On a survey drone the autopilot rides above the power board, and something has to hold it there. Build quantity is 60 a year.

From the power board's centre, x forward: the board has 3.2 mm corner holes at x = ±38, y = ±28. The autopilot, 38 mm square and 11 g, is centred at x = -18, with M3 holes on a 30.5 mm square and soft dampers 7 mm across under each.

These sockets must stay open from above, because they're plugged in the field: power at (29, 18), (35, -4) and (35.5, -18); wings at (0, 28) and (0, -27.5); tail at (-24, 28). Two more, at (-37.5, -1) and (26.5, -27.5), may be covered if their plugs and leads get 15 mm of height. The autopilot senses motion, so its seat mustn't wobble.

The sockets draw the plan. What they leave free is a strip down the middle, the corners, and a gap between the wing sockets and the power plugs, so the deck is a frame of bars and not a plate.

Two 8 mm bars run lengthwise under the autopilot's holes. A 7 mm bar joins them across the rear corners, and a 6 mm bar crosses at x = 17.5, in the gap. From its ends two arms go forward to the front corners. The deck is 3 mm thick, its top 24 mm above the board, which leaves 21 mm for the covered plugs.

Four legs, 6.5 mm across, stand on the board's corners. Screws from below through the board hold them. Under each autopilot hole a 7 mm boss gives a screw 7 mm of depth.

The autopilot weighs only 11 g, so stiffness counts, not strength. PA12 from the powder printer makes legs, bars and bosses in one piece, printed upside down on the deck.

CAD program (CadQuery, mm):

```python
"""Autopilot bridge. Stands on the power board's corners, and leaves the sockets for power, wings and tail open from above."""

import cadquery as cq

PILOT_29 = 2.3
BOARD_X = -84
BOARD_HOLES = [(x, y) for x in (-38, 38) for y in (-28, 28)]
BRIDGE_T, BRIDGE_BAR_X = 3, 17.5  # its front bar passes between the wings' sockets and the power plugs
BRIDGE_H = 24
AUTOPILOT_X = -102
AUTOPILOT_PITCH = 30.5
SIDES = (1, -1)  # left, right


def autopilot_holes():
    return [(a * AUTOPILOT_PITCH / 2, b * AUTOPILOT_PITCH / 2) for a in SIDES for b in SIDES]


x, (long, wide) = AUTOPILOT_X - BOARD_X, BOARD_HOLES[-1]
bridge = (
    cq.Workplane("XY", origin=(0, 0, BRIDGE_H))
    .pushPoints([(-long, 0)])
    .slot2D(2 * wide + 7, 7, 90)
    .extrude(-BRIDGE_T)
    .pushPoints([(BRIDGE_BAR_X, 0)])
    .rect(6, 2 * wide + 7)
    .extrude(-BRIDGE_T)
    .pushPoints([((BRIDGE_BAR_X - long) / 2, s * AUTOPILOT_PITCH / 2) for s in SIDES])
    .rect(BRIDGE_BAR_X + long, 8)
    .extrude(-BRIDGE_T)
    .pushPoints([((BRIDGE_BAR_X + 1 + long) / 2, s * wide) for s in SIDES])
    .slot2D(long - BRIDGE_BAR_X - 1 + 7, 7)
    .extrude(-BRIDGE_T)
)

posts = cq.Workplane("XY").pushPoints(BOARD_HOLES)
bridge = bridge.union(posts.circle(3.25).extrude(BRIDGE_H - 1))
bridge = bridge.cut(posts.circle(PILOT_29 / 2).extrude(9))

bosses = cq.Workplane("XY", origin=(x, 0, BRIDGE_H)).pushPoints(autopilot_holes())
bridge = bridge.union(bosses.circle(3.5).extrude(-7))
bridge = bridge.cut(bosses.circle(PILOT_29 / 2).extrude(-7))

result = bridge
```
